Machine coolant must stay out of a servo motor's encoder (IP67), and this part closes its back. It also carries the signal receptacle.

Distances run rearward from the encoder base's joint face; angles run counter-clockwise from the right, seen from behind.
- The base is 84 mm square with its corners cut by 14. It has a 77.8 mm spigot, 4 high, with a 1.5 mm O-ring in a groove whose floor is 75.7 across.
- Threads for four M3 screws lie on a 92 mm circle at 55 degrees and every 90.
- Four M4 screws with 7 mm heads hold the base to the motor, on the same circle at 40 degrees. They must come out with the cover on.
- Inside: a 66 mm board with its back at 21.6, cut flat 19 above the axis to clear the receptacle; a plug and socket up to 25.9, and a loop of thin wires.
- Receptacle: on top, centred at 19.3, seat 41.8 above the axis; flange 22.5 square on a 0.5 mm rubber gasket, body 11 mm through the wall, solder cups down to 31.2 above the axis, four 2.2 mm tapping screws on a 16.6 mm square.

12,000 a year.

A cup with a side-facing connector seat and many holes is a moulding at this volume. Glass-filled PBT takes up little water and holds tapping screws.

The cup is 78 mm outside with 2.5 mm walls. It is 31.5 mm high, which leaves about 3 mm behind the plug. At its mouth the bore opens to 78 mm, so the O-ring is squeezed from 1.5 to about 1.15 mm. The seal is radial, so it doesn't depend on how tight the four M3 screws are.

The 7 mm flange follows the base's outline. Notches 9.5 mm wide leave the M4 heads free, so the whole encoder comes off closed. Small core holes thin the flange's corners.

On top, a boss 23 mm wide gives the receptacle a flat seat, with a 12.5 mm bore and four 1.75 mm pilot holes, 5.6 deep. One slide in the mould forms seat and holes; everything else draws along the axis.

The model, in build123d:

```python
"""Encoder cover."""

import math
from build123d import *

FLANGE_T = 18
FLANGE_SEAT = 2
LEAD_IN = 0.5
DRAFT = 1
CORE_DRAFT = 2
CLEARANCE = {2.2: 2.4, 2.5: 2.7, 3: 3.4, 4: 4.5, 5: 5.5, 8: 9}
FRAME_L = 90
FRAME_Z = FLANGE_T + FLANGE_SEAT
BRACKET_Z = FRAME_Z + FRAME_L
BRACKET_L = 29.5
ENCODER_PAD = 0.5
ENCODER_Z, LENGTH = BRACKET_Z + BRACKET_L + ENCODER_PAD, 178.5
ENCODER, ENCODER_CUT, BASE_T, COVER_FLANGE_T = 84, 14, 7, 7
ENCODER_PCD = 92
BASE_SCREW_ANGLE = 40
COVER_SCREW_ANGLE = 55
CUP_D, CUP_R, COVER_WALL, COVER_L = 78, 3, 2.5, LENGTH - ENCODER_Z - BASE_T
SIGNAL_BOSS_W, SIGNAL_BOSS_Y, BOSS_BLEND, COVER_BLEND, SCREW_NOTCH = 23, 41.8, 1.5, 1, 9.5
SIGHT_HOLE, SIGHT_HOLE_X, SIGHT_HOLE_Y, SIGHT_HOLE_DEPTH = (4.2, 3.4), 9, 30.5, 5
COVER_SPIGOT_L = 4
COVER_PIN_R = 42.7
COVER_PIN_ANGLES = (27, 49, 64)
SIGNAL_Z = 166.3
SIGNAL_HOLES = 16.6
SIGNAL_BORE = 12.5
SIGNAL_PILOT = 1.75


def polar(radius, angle):
    return radius * math.cos(math.radians(angle)), radius * math.sin(math.radians(angle))


def lean(depth, angle=CORE_DRAFT):
    """How far a drafted wall leans over its depth."""
    return depth * math.tan(math.radians(angle))


def profile(points, plane=Plane.XZ):
    """A closed sketch through (u, v) or (u, v, corner radius)."""
    with BuildSketch(plane) as sketch:
        with BuildLine():
            Polyline([p[:2] for p in points], close=True)
        make_face()
        for u, v, radius in (p for p in points if len(p) > 2):
            fillet(sketch.vertices().sort_by_distance((u, v))[0], radius)
    return sketch.sketch


def encoder_outline(plane=Plane.XY):
    with BuildSketch(plane) as outline:
        Rectangle(ENCODER, ENCODER)
        chamfer(outline.vertices(), ENCODER_CUT)
        fillet(outline.vertices(), 2)
    return outline.sketch


SIGNAL_SEAT = Plane((0, SIGNAL_BOSS_Y, SIGNAL_Z - ENCODER_Z - BASE_T), x_dir=(0, 0, 1), z_dir=(0, 1, 0))


def cover_room():
    """The inside of the encoder cover, with the seat of its O-ring"""
    r, seat = CUP_D / 2 - COVER_WALL, CUP_D / 2
    with BuildPart() as room:
        revolve(profile([(0, 0), (seat + LEAD_IN, 0), (seat + 0.04, LEAD_IN), (seat - 0.04, COVER_SPIGOT_L + 0.4), (r, COVER_SPIGOT_L + 0.4),
                         (r - lean(COVER_L - COVER_FLANGE_T, DRAFT), COVER_L - COVER_WALL, 1), (0, COVER_L - COVER_WALL)]), Axis.Z)
        with BuildSketch(Plane.XY.offset(COVER_L - COVER_WALL)):
            with Locations([(side * SIGHT_HOLE_X, SIGHT_HOLE_Y + 2) for side in (1, -1)]):
                Rectangle(SIGHT_HOLE[0] + 3, SIGHT_HOLE[1] + 7)
        extrude(amount=COVER_WALL - SIGHT_HOLE_DEPTH - 1.5, taper=CORE_DRAFT, mode=Mode.SUBTRACT)
    return room.part


def cover_cores():
    """Hollows under the flange's corners"""
    with BuildPart() as cores:
        with BuildSketch():
            with Locations([polar(COVER_PIN_R, angle + 90 * k) for angle in COVER_PIN_ANGLES for k in range(4)]):
                Circle(1.4)
        extrude(amount=COVER_FLANGE_T - COVER_WALL, taper=DRAFT)
    return cores.part


def signal_holes():
    """Bore and pilot holes for the signal receptacle."""
    with BuildPart() as holes:
        with BuildSketch(SIGNAL_SEAT):
            Circle(SIGNAL_BORE / 2)
        extrude(amount=-9, taper=DRAFT)
        with BuildSketch(SIGNAL_SEAT):
            with GridLocations(SIGNAL_HOLES, SIGNAL_HOLES, 2, 2):
                Circle(SIGNAL_PILOT / 2)
        extrude(amount=-5.6)
    return holes.part


def boss_blend(side, z):
    """Section at z of the cove between the cup and one flank of its boss."""
    inward = lean(z - COVER_FLANGE_T, DRAFT)
    r, flank = CUP_D / 2 - inward, SIGNAL_BOSS_W / 2 + lean(COVER_L - z, DRAFT)
    centre = Vector(side * (flank + BOSS_BLEND), math.sqrt((r + BOSS_BLEND) ** 2 - (flank + BOSS_BLEND) ** 2))
    with BuildSketch(Plane.XY.offset(z)) as cove:
        with BuildLine():
            Polyline(centre.normalized() * (r - 1), centre, (side * (flank - 1), centre.Y), (side * (flank - 1), centre.Y - 3), close=True)
        make_face()
        with Locations(centre):
            Circle(BOSS_BLEND - 0.01, mode=Mode.SUBTRACT)
    return cove.sketch


r, half, slope = CUP_D / 2, SIGNAL_BOSS_W / 2, lean(COVER_L - COVER_FLANGE_T, DRAFT)
with BuildPart() as cover:
    extrude(encoder_outline(), amount=COVER_FLANGE_T, taper=DRAFT)
    fillet(cover.faces().sort_by(Axis.Z)[-1].edges(), 0.6)
    with BuildSketch(Plane.XY.offset(COVER_FLANGE_T)):
        with PolarLocations(ENCODER_PCD / 2 + 5, 4, BASE_SCREW_ANGLE):
            SlotCenterToCenter(10, SCREW_NOTCH)
    extrude(amount=-COVER_FLANGE_T, taper=DRAFT, mode=Mode.SUBTRACT)
    revolve(profile([(0, COVER_FLANGE_T), (r, COVER_FLANGE_T), (r - slope, COVER_L, CUP_R), (0, COVER_L)]), Axis.Z)
    fillet([edge for edge in cover.edges().filter_by(GeomType.CIRCLE) if math.isclose(edge.radius, r)], COVER_BLEND)
    # Boss of the signal receptacle, blended into the cup, with two rectangular core holes under it
    extrude(profile([(-half - slope, COVER_FLANGE_T - 1), (half + slope, COVER_FLANGE_T - 1), (half, COVER_L), (-half, COVER_L)], Plane.XZ.offset(-SIGNAL_BOSS_Y)), amount=15)
    for side in (1, -1):
        loft([boss_blend(side, z) for z in (COVER_FLANGE_T - 1, COVER_L - CUP_R)])
    add(cover_room(), mode=Mode.SUBTRACT)
    add(cover_cores(), mode=Mode.SUBTRACT)
    add(signal_holes(), mode=Mode.SUBTRACT)
    with BuildSketch(Plane.XY.offset(COVER_L)):
        with Locations([(side * SIGHT_HOLE_X, SIGHT_HOLE_Y) for side in (1, -1)]):
            Rectangle(*SIGHT_HOLE)
    extrude(amount=-SIGHT_HOLE_DEPTH, taper=DRAFT, mode=Mode.SUBTRACT)
    with PolarLocations(ENCODER_PCD / 2, 4, COVER_SCREW_ANGLE):
        Hole(CLEARANCE[3] / 2)

result = cover.part
```
